Lower half of a gripper's gearbox: it holds the grease, three shaft bearings and the motor. 600 a year.

Datum: output axis; z = 0 is the motor's face, the lid seats at z = 25.5.
- Bearings: 22 x 6 at (0, 0), top at z = 7.2, its shaft passing down through; 13 x 4 at (31.2, 7.2) and (27, -12.6), tops at z = 6. All need 0.2 end play.
- Gears to clear: 33 across at (31.2, 7.2), z = 6.5 to 11.5, and at (27, -12.6), z = 12 to 17; 49 across at (0, 0), z = 17.7 to 24.7.
- Motor at (15, 19.4): pilot 12, three M3 on a 22 circle at 37°, 157°, 277°.
- Lid: M3 at (-11, ±35.5), (34, ±35.5), (-26.5, 19), (46.5, -24); 3 mm dowels at (-26.5, -19), (46.5, 24).
- Below: M2.5 at ±(11.4, -8.9), M3 at (38, -12).
- Housing: y = ±41, x = 52, corner radii 20.
- A heat pad, 32 x 19, presses on x = -31, centred at z = 15.7. Where x is below -16, leave the room under z = 6 to capacitors.

Bearing load: 0.5 kN.

Bearing positions decide how the gears mesh, so seats, motor pilot and dowel holes are finished in one set-up. I mill the case from 6061, which also carries heat away from the pad.

- Outside it measures 82.3 x 80.6 x 25.5 mm, 0.7 mm clear of the housing, with a 2.5 mm rim. Lugs of 8 mm take the lid's screws and dowels.
- The floor is 6 mm thick. A small bearing's seat is 4.2 mm deep, with 0.5 mm of relief under its inner ring, which leaves 1.3 mm closed.
- The large bearing stands 1.2 mm above the floor on a ledge; a 20 mm hole below lets the shaft's end through.
- Beyond x = -16 the underside rises 6 mm over the capacitors, and the floor there is 3 mm thick.
- The end wall at x = -31 is flat and 19.5 mm high, enough for the pad.
- The motor's screws are countersunk from inside, out of the gears' way.

The part in CadQuery (millimetres):

```python
"""Gear case. The motor's face, z = 0 in the brief, lies at Z = 48.5 here; X and Y are the brief's."""

import math
import cadquery as cq

LENGTH = 112
WIDTH = 90
LEAD = 0.3  # lead-in of seats and spigots
DOWEL_FIT = 0.02  # a dowel is pressed by this much into one piece, and slips by as much into the other
PITCH = {2.5: 0.45, 3: 0.5, 4: 0.7, 5: 0.8, 6: 1}
CLEAR = {2.5: 2.9, 3: 3.4, 4: 4.5, 5: 5.5, 6: 6.6}
SINK = {2.5: 5.6, 3: 6.7}  # heads of ISO 10642
WALL = 4
BACK_R = 20
OUTPUT_WHEEL, SECOND_PINION = (0.7, 68), (0.7, 17)
WHEEL, SMALL_PINION = (0.5, 64), (0.5, 17)
SECOND_WAY, FIRST_WAY, MOTOR_WAY = -25, 78, 143  # from each shaft to the next


def step(start, distance, angle):
    return (start[0] + distance * math.cos(math.radians(angle)), start[1] + distance * math.sin(math.radians(angle)))


def centres(a, b):
    return a[0] * (a[1] + b[1]) / 2


OUTPUT_AT = (0, 0)
SECOND_AT = step(OUTPUT_AT, centres(OUTPUT_WHEEL, SECOND_PINION), SECOND_WAY)
FIRST_AT = step(SECOND_AT, centres(WHEEL, SMALL_PINION), FIRST_WAY)
MOTOR_AT = step(FIRST_AT, centres(WHEEL, SMALL_PINION), MOTOR_WAY)
B695, B6900 = (5, 7.6, 13, 4), (10, 13.9, 22, 6)
END_PLAY, RELIEF, RELIEF_STEP = 0.2, 0.5, 2  # a seat's floor is relieved, so that only the outer ring bears
CASE_Z, FLOOR_T, CASE_GAP, RIM_T, ROOM_R = 48.5, 6, 0.7, 2.5, 5.2
FLOOR_TOP = CASE_Z + FLOOR_T
HEAT_WALL_X, CASE_NOSE, CASE_SHOULDER = -31, 22, -15  # the wall that takes the power stage's heat, its half width, and X where the case has its full width
STEP_X, STEP_H, STEP_T = -16, 6, 3  # the nose's floor is raised over the power board's capacitors
LID_Z = 74
LUG_D = 8
LUGS = [(x, y) for x in (-11, 34) for y in (-35.5, 35.5)]  # M3, through the housing's roof and the lid
LUG_THREAD = 7.5
LID_SCREWS, LID_DOWELS = [(-26.5, 19), (46.5, -24)], [(-26.5, -19), (46.5, 24)]
DOWEL_D = 3
LID_DOWEL_HOLE = 6.5
CLIP_AT = (38, -12)
FOOT_Z = 49.7
FOOT_TOP = FOOT_Z + B6900[3]
MOTOR_PILOT = (12, 1.5)
MOTOR_PCD = 22
MOTOR_SCREW_WAYS = [37 + 120 * k for k in range(3)]
MOTOR_SCREWS = [step(MOTOR_AT, MOTOR_PCD / 2, way) for way in MOTOR_SCREW_WAYS]
ENCODER_WAY = 142
ENCODER_SPAN = 29
ENCODER_HOLES = [(side * ENCODER_SPAN / 2, 0) for side in (-1, 1)]
ENCODER_POSTS = [step(OUTPUT_AT, x, ENCODER_WAY) for x, _ in ENCODER_HOLES]


def bearing_seat(bearing, play, relief):
    r, depth = bearing[2] / 2, bearing[3] + play
    relief_r = r - RELIEF_STEP / 2
    return (
        cq.Workplane("XZ")
        .polyline([
            (0, 0), (r + LEAD, 0), (r, -LEAD), (r, -depth),
            (relief_r, -depth), (relief_r, -depth - relief), (0, -depth - relief),
        ])
        .close()
        .revolve(360, (0, 0, 0), (0, 1, 0))
    )


def prism(outline, z, height):
    solid = cq.Solid.extrudeLinear(outline, [], cq.Vector(0, 0, height))
    return cq.Workplane(obj=solid).translate((0, 0, z))


def pocket(outline, radius):
    """What a cutter of this radius reaches of an outline."""
    return outline.offset2D(-radius)[0].offset2D(radius)[0]


def case_outline():
    back, y = LENGTH / 2 - WALL - CASE_GAP, WIDTH / 2 - WALL - CASE_GAP
    return (
        cq.Sketch()
        .polygon([
            (HEAT_WALL_X, -CASE_NOSE), (CASE_SHOULDER, -y), (back, -y),
            (back, y), (CASE_SHOULDER, y), (HEAT_WALL_X, CASE_NOSE),
            (HEAT_WALL_X, -CASE_NOSE),
        ])
        .vertices("not >X").fillet(LUG_D / 2)
        .reset()
        .vertices(">X").fillet(BACK_R - CASE_GAP)
        .reset()
        .wires()
        .val()
    )


def room_outline(start=HEAT_WALL_X):
    """The gears' room from this X on: inside the rim, with lugs for screws and dowels."""
    lugs = cq.Workplane().pushPoints(LUGS + LID_SCREWS + LID_DOWELS).circle(LUG_D / 2).extrude(1)
    behind = cq.Workplane().box(LENGTH, WIDTH, 4).translate((start - LENGTH / 2, 0, 0))
    inside = prism(case_outline().offset2D(-RIM_T)[0], 0, 1).cut(lugs).cut(behind)
    return pocket(inside.faces(">Z").wires().val().translate(cq.Vector(0, 0, -1)), ROOM_R)


room, deep_room = room_outline(), room_outline(STEP_X + RIM_T)
case = (
    prism(case_outline(), CASE_Z, LID_Z - CASE_Z)
    .cut(
        cq.Workplane(origin=(STEP_X - LENGTH / 2, 0, CASE_Z))
        .box(LENGTH, WIDTH, STEP_H, centered=(True, True, False))
    )
    .cut(prism(room, CASE_Z + STEP_H + STEP_T, LID_Z))
    .cut(prism(deep_room, FLOOR_TOP, LID_Z))
)

# threads and dowel holes for the lid
case = (
    case.copyWorkplane(cq.Workplane(origin=(0, 0, LID_Z)))
    .pushPoints(LUGS + LID_SCREWS)
    .hole(3, LUG_THREAD)
    .pushPoints(LUGS + LID_SCREWS)
    .hole(3 - PITCH[3], LUG_THREAD + 1.5 * PITCH[3])
    .pushPoints(LID_DOWELS)
    .cskHole(DOWEL_D + DOWEL_FIT, DOWEL_D + DOWEL_FIT + 2 * LEAD, 90, LID_DOWEL_HOLE)
)

# bearing seats
output_seat = bearing_seat(B6900, FLOOR_TOP - FOOT_TOP + END_PLAY, FLOOR_T)
case = case.cut(output_seat.translate((*OUTPUT_AT, FLOOR_TOP)))
for x, y in (FIRST_AT, SECOND_AT):
    case = case.cut(bearing_seat(B695, END_PLAY, RELIEF).translate((x, y, FLOOR_TOP)))

# the motor's pilot, from below
case = (
    case.copyWorkplane(cq.Workplane(cq.Plane((*MOTOR_AT, CASE_Z), (1, 0, 0), (0, 0, -1))))
    .cskHole(MOTOR_PILOT[0], MOTOR_PILOT[0] + 2 * LEAD, 90, FLOOR_T)
)

# holes through the floor
case = (
    case.copyWorkplane(cq.Workplane(origin=(0, 0, FLOOR_TOP)))
    .pushPoints(MOTOR_SCREWS)
    .cskHole(CLEAR[3], SINK[3], 90, FLOOR_T)
    .pushPoints(ENCODER_POSTS)
    .hole(2.5, FLOOR_T)
    .pushPoints([CLIP_AT])
    .hole(3, FLOOR_T)
)

result = case
```
